- Job: carry a robot's clip hand, give way when it is knocked, and return.
- Datum: the shoulder's horizontal cross axis; x outward, z up.
- Shoulder: a 12 mm wide saddle with a hollow of 12.25 mm radius about the datum axis, and an 8 mm dowel, 12 mm long, that an M3 bolt draws towards it.
- Wrist: a flat plate, 21 mm wide, faces the shoulder at x = 108.25 mm from z = −3 to 12 mm. A second plate presses towards it on an M4 bolt at z = 5 mm.
- Hand load: 50 g at x = 144 mm, with little sag. The hand itself weighs about 75 g more, centred near x = 127 mm.
- Movement: 15° up and down about the datum axis, without taking a set.
- Knock: 10 N sideways at x = 144 mm.
- Handled by children indoors. Two needed a year.

A coil in the arm's own wire makes the joint, so nothing wears or needs adjusting. The wire is 2.5 mm stainless spring steel 301, bent in one piece.

The coil is 24.5 mm across, to fit the saddle. It has about 3.4 turns at 5.8 mm pitch, and the 3.3 mm gap between turns passes the M3 bolt. The two middle turns are clamped. About 84 mm of wire stays free on each side, giving 8.7 N·m/rad together.

- 50 g lowers the hand by about 1.2 mm through the coil. The hand's own 75 g adds a steady 0.74 × 127 / 8,700 × 144 = 1.6 mm. The legs' bending adds about a fifth to both, so the loaded hand hangs a little over 3 mm low, which is still little.
- 15° puts 1.14 N·m on each side, and 1,140 / 1.53 = 745 MPa in the wire.

The legs leave the coil about 20 mm apart, one rising at 24° and one falling at 6°, and turn through bends of 22 mm above and 17 mm below. That spread braces the hand against the sideways knock, which still needs a test. Both ends stand side by side at the wrist, 9 mm apart at the M4 bolt, which passes between them.

Two sizes follow from the wrist's plates, which both reach down to z = −3 mm:

- The lower leg's bend is 17 mm, so that the wire is straight from z = −3.8 mm up. A 22 mm bend like the upper leg's would end only at z = 1.6 mm, and the wire would run 0.5 mm into the second plate.
- The upper leg's tail is 8 mm, which ends it level with the plates. With 18 mm it would stick out 10 mm below them, where it could scratch or poke a child. Both ends are rounded to a 1 mm radius, because children handle the arm.

CAD program (CadQuery, mm):

```python
"""Arm."""

import math
import cadquery as cq

ARM_WIRE, COIL_R, COIL_PITCH, COIL_TURNS = 2.5, 11, 5.8, 3
UPPER_RISE = 24
LOWER_FALL = 6
UPPER_ELBOW_R, LOWER_ELBOW_R = 22, 17  # the lower bend ends below the wrist's plates
COIL_WRAP = 360 * COIL_TURNS + 180 - UPPER_RISE - LOWER_FALL
COIL_W = COIL_PITCH * COIL_WRAP / 360
WRIST_X, WRIST_Z, WRIST_GAP = 107, 5, 9  # from the coil's centre
UPPER_TAIL, LOWER_TAIL = 8, 10  # the upper one ends level with the plates
END_ROUND = 1  # children handle the arm


def coil(wire, radius, pitch, wrap):
    """A right-handed coil about Z that starts on +X, as half turns."""
    count = math.ceil(wrap / 180)
    rise = pitch * wrap / count / 360
    path = cq.Workplane(obj=cq.Wire.makeHelix(pitch, rise, radius))
    half = cq.Workplane("XZ").center(radius, 0).circle(wire / 2).sweep(path, isFrenet=True).val()
    return [half.moved(cq.Location((0, 0, k * rise), (0, 0, 1), k * wrap / count)) for k in range(count)]


def leg(wire, points, radius):
    """Round wire round a corner between three points, with its far end rounded."""
    root = points[0]
    path = cq.Workplane(obj=cq.Wire.makePolygon(points).fillet(radius))
    return (
        cq.Workplane(cq.Plane(root, (root.x, 0, root.z), points[1] - root))
        .circle(wire / 2)
        .sweep(path)
        .faces(cq.selectors.NearestToPointSelector(points[-1].toTuple()))
        .edges()
        .fillet(END_ROUND)
        .val()
    )


def one_wire(lengths):
    """Lengths of wire that meet end to end, as one solid."""
    faces = [f for s in lengths for f in s.Faces()]
    ends = [f.Center() for f in faces if f.geomType() == "PLANE"]
    skin = [
        f
        for f in faces
        if f.geomType() != "PLANE" or sum((f.Center() - c).Length < 0.01 for c in ends) == 1
    ]
    return cq.Solid.makeSolid(cq.Shell.makeShell(skin)).fix()


def arm_leg(slope, side, tail):
    """Corners of the upper (side 1) or lower (side -1) leg: where it leaves the coil, the elbow, and its end beyond the wrist."""
    a = math.radians(slope)
    root = cq.Vector(-COIL_R * math.sin(a), -side * COIL_W / 2, side * COIL_R * math.cos(a))
    elbow = root + cq.Vector(1, 0, side * math.tan(a)) * (WRIST_X - root.x)
    wrist = cq.Vector(WRIST_X, -side * WRIST_GAP / 2, WRIST_Z)
    return root, elbow, wrist + (wrist - elbow).normalized() * tail


UPPER_LEG, LOWER_LEG = arm_leg(UPPER_RISE, 1, UPPER_TAIL), arm_leg(LOWER_FALL, -1, LOWER_TAIL)

start = cq.Location(cq.Plane((0, COIL_W / 2, 0), (LOWER_LEG[0].x, 0, LOWER_LEG[0].z), (0, 1, 0)))
turns = [half.mirror("XY").moved(start) for half in coil(ARM_WIRE, COIL_R, COIL_PITCH, COIL_WRAP)]

result = cq.Workplane(
    obj=one_wire([leg(ARM_WIRE, LOWER_LEG, LOWER_ELBOW_R), *turns, leg(ARM_WIRE, UPPER_LEG, UPPER_ELBOW_R)])
)
```
